Coils are wound straight onto a motor's iron core, and at each end something must keep the wire off the iron and in its place. That is this part: two to a motor, 8,000 a year.

The core's end face is the datum. It has twelve teeth, each 13 mm wide, on a ring of 40 mm outer radius. The teeth widen at 71 mm radius. Each coil occupies 42 to 67 mm radius and stands about 11 mm above your part. A fixed tube up to 64 mm in diameter passes through the middle. The slots' side walls have their own insulating coat.

The coils carry up to 750 V against the core. A cut-out trips at 150 °C. The finished winding is varnished.

The part follows the core's face: a ring with twelve arms, 2 mm thick. Each arm is 14 mm wide, so it stands 0.5 mm past the tooth on both sides and holds the wire off the steel's sharp edge. The arms end at 70 mm radius, just before the teeth widen. The 70 mm bore clears the tube.

Wire under tension tries to slide along the tooth. A collar at 40.5 mm radius stops it inward and a lip on each arm, from 67.5 mm, stops it outward. Both rise 12 mm, because the coil stands about 11 mm above the arms: at 7 mm, its top 4 mm could slide over them. They have 1.5° of draft, which leaves their tips 1.4 mm thick, and 0.4 mm radii at the root, where winding tension bends them.

I mould it in flame-retardant PA6 with 30% glass, stiff enough for thin lips. It melts near 220 °C, well above the cut-out, but its ageing in long hot running is to be tested. All features rise from one side, so a plain two-part mould makes it, and the same piece fits both ends.

The model, in CadQuery:

```python
"""End insulator."""

import cadquery as cq

SLOTS = 12
TOOTH_W = 13
INSULATOR_T = 2
COIL_FROM = 42
COIL_TO = 67
STOP_H = 12  # collar and lips, 1 mm higher than the coil
TUBE_D = 60
DRAFT = 1.5


def level(z):
    return cq.Workplane("XY", origin=(0, 0, z))


# the teeth start inside the ring, clear of its bore
tooth_from = COIL_FROM - 4
tooth_to = COIL_TO + 3

teeth = (
    level(0)
    .polarArray((tooth_from + tooth_to) / 2, 0, 360, SLOTS)
    .rect(tooth_to - tooth_from, TOOTH_W + 1)
    .extrude(INSULATOR_T)
)
base = (
    level(0)
    .circle(COIL_FROM - 1)
    .circle(TUBE_D / 2 + 5)
    .extrude(INSULATOR_T)
    .union(teeth)
)

# collar and lips keep the coils on the teeth
collar = (
    level(INSULATOR_T)
    .circle(COIL_FROM - 1.5)
    .extrude(STOP_H, taper=DRAFT)
    .cut(level(INSULATOR_T).circle(COIL_FROM - 3.5).extrude(STOP_H, taper=-DRAFT))
)
lips = (
    level(INSULATOR_T)
    .polarArray(COIL_TO + 1.5, 0, 360, SLOTS)
    .rect(2, TOOTH_W)
    .extrude(STOP_H, taper=DRAFT)
)


def is_root(edge):
    """Edge where the collar or a lip stands on the base."""
    if abs(edge.Center().z - INSULATOR_T) > 0.01:
        return False
    if edge.geomType() == "CIRCLE":
        return COIL_FROM - 3.6 < edge.radius() < COIL_FROM - 1.4
    return edge.Length() < TOOTH_W + 0.5


result = base.union(collar).union(lips).edges().filter(is_root).fillet(0.4)
```
